- Job: hold the clear dome of a signal lamp down on its round base, on top of an underwater vehicle.
- Datum: the base's flat top, 110 mm across, on the lamp's axis.
- The dome has a flange 88 mm across and 3 mm thick. Above the flange the dome is 78.5 mm across and narrows upward.
- A rubber seal under the flange must be pressed until the flange lies flat on the base.
- The base has four M3 threads on a 99 mm circle.
- Loads: outside pressure seats the dome. From inside up to 0.3 bar may lift it, over a circle of about 83 mm.
- Sea water, ropes and hands pass over it, so nothing may stand proud to catch them. 12 a year.

The lifting force is small: 0.03 MPa × π × 41.6² = 160 N. Pressing the seal flat takes perhaps 1,000 N more, so each screw pulls about 300 N, which an M3 bears easily. So the ring can be low, 6 mm high, and as wide as the base.

It is turned from 6061. A recess 89 mm across and 3 mm deep takes the flange with 0.5 mm of play all round. Its depth equals the flange's thickness, so the ring bottoms on the base just as the flange lies flat, and the screws can't over-press the plastic. The lip above has a bore of 82 mm. It overlaps the flange by 3 mm and clears the dome by nearly 2.

The four M3 holes are countersunk, and the heads lie 0.2 mm under the surface. With the outer edge chamfered by 1 mm, a rope slides over. About 1 mm of flat remains between countersink and chamfer, which is the tightest spot.

The part in CadQuery (millimetres):

```python
"""Beacon ring."""

import cadquery as cq

BEACON_R = 55
BEACON_RING = 6
BEACON_SCREW_R = 49.5
THREADS = {3: (0.5, 2.5, 3.4), 4: (0.7, 3.3, 4.5), 5: (0.8, 4.2, 5.5), 6: (1, 5, 6.6), 8: (1.25, 6.8, 9), 10: (1.5, 8.5, 11),
           12: (1.75, 10.2, 13.5), 16: (2, 14, 17.5), 20: (1.5, 18.5, 22)}
SINK, SINK_SET = 2.24, 0.2  # ISO 10642 head over its thread, and how far the head lies under the surface


def clamp_ring(bore_r, seat_r, r, seat, height):
    return (
        cq.Workplane("XY")
        .circle(r).circle(bore_r).extrude(height)
        .cut(cq.Workplane("XY").circle(seat_r).extrude(seat))
        .faces(">Z").edges(cq.selectors.RadiusNthSelector(-1)).chamfer(1)
        .faces(">Z").edges(cq.selectors.RadiusNthSelector(0)).chamfer(0.5)
    )


result = (
    clamp_ring(41, 44.5, BEACON_R, 3, BEACON_RING)
    .copyWorkplane(cq.Workplane("XY", origin=(0, 0, BEACON_RING)))
    .polarArray(BEACON_SCREW_R, 45, 360, 4)
    .cskHole(THREADS[3][2], SINK * 3 + 2 * SINK_SET, 90)
)
```
